Design the side wall of a small hand-set slide that positions an optical sensor. The wall holds one hardened roller way and stands on a flat base, 40 mm square.

Datum: the base's top face and the middle of the slide, x along the travel, y across.
- The way is 24 mm long, 5 mm wide and 5 mm high. Its roller side lies at y = 11.25, its underside 3 mm above the base, its middle at x = 0. It has M2 threads at x = ±7, y = 14.1.
- Screws come up through the base: M2 for the way at those places, and M2.5 at x = ±16.8, y = 16.6, rising 4.7 mm above the base.
- The carriage passes over at 9.1 mm above the base.

Rollers press the way outward. When the sensor is screwed on, 1.25 N m tries to tip this way along its length. Clean room; 300 a year.

The wall has to keep a steel way straight against a sideways push and a tipping moment. Two way screws 14 mm apart see 1.25 / 0.014 = 89 N each, and the wall's own screws, 33.6 mm apart, 37 N each. Both are small loads for M2 and M2.5, so 6061 is enough.

It is milled from bar to 40 x 8.75 x 8.5 mm and anodised black. The height leaves 0.6 mm under the carriage. A seat 5 mm deep takes the way and leaves 3.75 mm of wall behind it and 3 mm of floor below. The seat is 27.2 mm long for a 24 mm way, so the cutter's 1.6 mm corner radii lie beyond its ends.

The way screws pass through 2.4 mm holes and pull the way onto the floor. The M2.5 threads are blind, 5.5 mm deep, in the solid ends.

The part in CadQuery (millimetres):

```python
"""Y cheek. z = 0 lies at the wall's top, 8.5 mm above the base's top face."""

import cadquery as cq

PITCH = {1.6: 0.35, 2: 0.4, 2.5: 0.45, 3: 0.5, 4: 0.7, 5: 0.8}
CLEARANCE = {1.6: 1.8, 2: 2.4, 2.5: 2.9, 3: 3.4, 4: 4.5, 8: 8.4}
STAGE_W = 40
BASE_T = 9.3
TRACK_Y = 10.5
TRACK_Z = -3
TRACK_GAP = 1.5
WAY_L = 24
WAY_W = 5
WAY_HOLES = (-7, 7)
WAY_HOLE_Y = 3.6
CHANNEL_HALF = TRACK_Y + TRACK_GAP / 2
WAY_Z = (TRACK_Z - WAY_W / 2, TRACK_Z + WAY_W / 2)
OUTER_WAY_SCREWS = [(x, side * (TRACK_Y + WAY_HOLE_Y)) for side in (1, -1) for x in WAY_HOLES]
CHEEK_SCREWS = [(x, y) for x in (-16.8, 16.8) for y in (-16.6, 16.6)]
Y_BASE = (-16.8, -8.5)


def core_drill(d, pitch):
    return round((d - pitch) * 20) / 20


def drill(body, points, z, d, depth):
    holes = cq.Workplane("XY", origin=(0, 0, z)).pushPoints(points).circle(d / 2).extrude(depth)
    return body.cut(holes)


def tap(body, points, z, d, depth):
    """A blind thread; its core hole runs on for the tap's lead."""
    pitch = PITCH[d]
    body = drill(body, points, z, core_drill(d, pitch), depth + 2 * pitch)
    return drill(body, points, z, d, depth)


def cut_way_seats(body):
    """The way's seat, with the holes for its screws. The cut is symmetrical about the slide; its half at -y meets no metal."""
    seat = (
        cq.Workplane("XY", origin=(0, 0, WAY_Z[0]))
        .box(WAY_L + 3.2, 2 * (CHANNEL_HALF + WAY_W), -WAY_Z[0], centered=(True, True, False))
        .edges("|Z")
        .fillet(1.6)
    )
    return drill(body.cut(seat), OUTER_WAY_SCREWS, 0, CLEARANCE[2], -BASE_T)


def cheek():
    body = cq.Workplane("XY", origin=(0, CHANNEL_HALF, Y_BASE[1])).box(
        STAGE_W, STAGE_W / 2 - CHANNEL_HALF, -Y_BASE[1], centered=(True, False, False)
    )
    body = cut_way_seats(body)
    return tap(body, CHEEK_SCREWS, Y_BASE[1], 2.5, 5.5)


result = cheek()
```
